- Job: carries a crank's motion up to both shoulders of a toy robot, so that the arms swing in opposition.
- Datum: crank axis, middle plane, and the plane 0.1 mm ahead of the guide posts' shoulders. Heights are at mid-stroke.
- Crank pin: 5.5 mm, throw 4 mm, ahead of the datum plane.
- Two fixed guide posts, 4.6 mm across, 14.5 and 41.5 mm up; 2.9 mm of their length is free for this part.
- Lever pins, 4 mm, pointing inward, tips 15.9 mm from the middle. Left: 48.4 mm up and 7 to 9 mm behind the plane. Right: 44.6 mm up and 29 to 31 mm behind.
- The left lever could spring forward off its shaft; nothing else prevents that.
- The posts are ABS, the crank pin is PA6 and the lever pins are acetal.
- The body slopes back above: in the datum plane, more than 10 mm from the middle, stay below 48 mm.
- Load: 8 N on a lever pin, either way.
- 200,000 a year; 77 strokes a minute, little grease.

Everything here slides: on posts, on a crank pin and on two lever pins. Acetal does that with little grease, and one injection moulding holds all five places in line. The lever pins are acetal too, a pair that squeaks and wears when dry, so the forks must get their share of the grease.

The plate is 2.6 mm thick. A cross slot of 14.5 by 5.7 mm takes the crank pin, so only its up-and-down motion gets through. Two upright slots, 13.4 mm long, run on the posts and leave room for the 8 mm stroke.

Two forks stand on the back, a short one for the left pin and a long one for the right. At the long one's root 8 N acts 31 mm away. The root is sloped to clear the body, which leaves 7.9 mm of height and 8 × 31 / 25 = 10 MPa. The weakest place is the plate beside that root: 8 × 32.4 = 259 N mm twist its section of 11.4 by 2.6 mm, which makes 259 / 22 = 12 MPa of shear, as hard on it as 20 MPa of tension. The jaws round the pin take 8 × 4.2 / 2.2 = 15 MPa. Acetal yields at about 60 MPa and carries both.

The fork's mouths are flared, so they find their pins at assembly. The bottom of the left one lies 0.4 mm ahead of its pin and keeps that lever from springing off.

CAD program (CadQuery, mm):

```python
"""Yoke. At mid stroke. The front crank lifts it; its short fork takes the left lever's pin and its long fork the right one's. Both have flared mouths.
x runs to the robot's left, y backward and z up. The brief's datum lies at x = 0, y = YOKE_Y = -19.1 and z = CRANK_Z = 68.5."""

import math
import cadquery as cq

BOX_WALL = 1.5
DRAFT, RIB_DRAFT = 1, 0.55
SHOULDER_Z = 115
LEVER = 12
LEVER_PIN_D = 4
ARM_FORWARD = 9
BOX_Y = -7
BOX_ROOM = 7.6
BOX_FACE = BOX_ROOM + BOX_WALL
CRANK_Z = 68.5
THROW = 4
CRANK_T = 2.6
CRANK_PIN_D = 5.5
CRANK_Y = BOX_FACE + 0.2
YOKE_Y, YOKE_T, YOKE_POSTS, YOKE_POST_D = BOX_Y - CRANK_Y - CRANK_T - 0.2, 2.6, (83, 110), 4.6
FORK_X, FORK_T, FORK_H, FORK_FLARE, YOKE_CORNER_Z = 17.7, 2.4, 10, 1.3, 116
FORK_Z = {hand: SHOULDER_Z + hand * LEVER * math.sin(math.radians(ARM_FORWARD)) for hand in (1, -1)}


def tan(degrees):
    return math.tan(math.radians(degrees))


def both(half):
    """A symmetric outline from its right half, which starts on the middle line."""
    return [*half, *((-p[0], *p[1:]) for p in reversed(half) if p[0])]


def outline(points, y, inset=0):
    """A closed wire through corners (x, z) or (x, z, radius), drawn in by inset."""
    corners = [cq.Vector(p[0], p[1]) for p in points]
    path = cq.Workplane("XZ", origin=(0, y, 0))
    for k, corner in enumerate(corners):
        a, b = (corner - corners[k - 1]).normalized(), (corners[(k + 1) % len(corners)] - corner).normalized()
        corner = corner + cq.Vector(-a.y - b.y, a.x + b.x) * (inset / (1 + a.dot(b)))
        if k == 0:
            path = path.moveTo(corner.x, corner.y)
        elif len(points[k]) < 3:
            path = path.lineTo(corner.x, corner.y)
        else:
            r, turn = points[k][2] - inset, a.getAngle(b)
            reach, bulge = r * math.tan(turn / 2), r * (1 / math.cos(turn / 2) - 1)
            start, middle, end = corner - a * reach, corner + (b - a).normalized() * bulge, corner + b * reach
            path = path.lineTo(start.x, start.y).threePointArc((middle.x, middle.y), (end.x, end.y))
    return path.close().val()


def over_fork(hand):
    """What is cut off a fork's root, to clear the front shell."""
    top = FORK_Z[hand] + FORK_H / 2
    return (
        cq.Workplane("YZ", origin=(hand * FORK_X, 0, 0))
        .polyline([(YOKE_Y, YOKE_CORNER_Z), (YOKE_Y + 3, top + 0.6), (YOKE_Y + 3, top + 30), (YOKE_Y, top + 30)])
        .close()
        .extrude(FORK_T, both=True)
    )


wide, eye, high, spine = FORK_X + FORK_T / 2 + 0.1, THROW + CRANK_PIN_D / 2 + 3, CRANK_PIN_D / 2 + 2.7, YOKE_POST_D / 2 + 3.3
foot = FORK_Z[-1] - FORK_H / 2 - 0.1
plate = both([(0, CRANK_Z - high), (eye, CRANK_Z - high, 3), (eye, CRANK_Z + high, 2), (spine, CRANK_Z + high + 3), (spine, foot - 14), (wide, foot - 1), (wide, YOKE_CORNER_Z),
              (spine + 3, YOKE_CORNER_Z), (spine - 1.5, YOKE_POSTS[1] + THROW + 5.2), (0, YOKE_POSTS[1] + THROW + 5.2)])
slots = (
    cq.Workplane("XZ", origin=(0, YOKE_Y + 1, 0))
    .pushPoints([(0, CRANK_Z)])
    .slot2D(2 * THROW + CRANK_PIN_D + 1, CRANK_PIN_D + 0.2)
    .pushPoints([(0, z) for z in YOKE_POSTS])
    .slot2D(YOKE_POST_D + 2 * THROW + 0.8, YOKE_POST_D + 0.2, 90)
    .extrude(4)
)
yoke = cq.Workplane(
    obj=cq.Solid.makeLoft([outline(plate, YOKE_Y), outline(plate, YOKE_Y - YOKE_T, YOKE_T * tan(DRAFT))], True)
).cut(slots)

for hand, near, far in ((1, -LEVER - 2.4, -LEVER + 4.4), (-1, LEVER - 4.2, LEVER + 0.6)):
    z, half = FORK_Z[hand], LEVER_PIN_D / 2 + 0.1
    jaw = [(near, half - 0.03), (far, half + 0.03), (far + 2, half + FORK_FLARE)]
    mouth = (
        cq.Workplane("YZ", origin=(hand * FORK_X, 0, z))
        .polyline(jaw + [(y, -v) for y, v in jaw[::-1]])
        .close()
        .extrude(FORK_T, both=True)
    )
    fork = (
        cq.Workplane("ZX", origin=(hand * FORK_X, YOKE_Y, z))
        .rect(FORK_H, FORK_T)
        .extrude(far + 1.8 - YOKE_Y, taper=RIB_DRAFT)
        .cut(mouth)
        .cut(over_fork(hand))
    )
    yoke = yoke.union(fork)

result = yoke
```
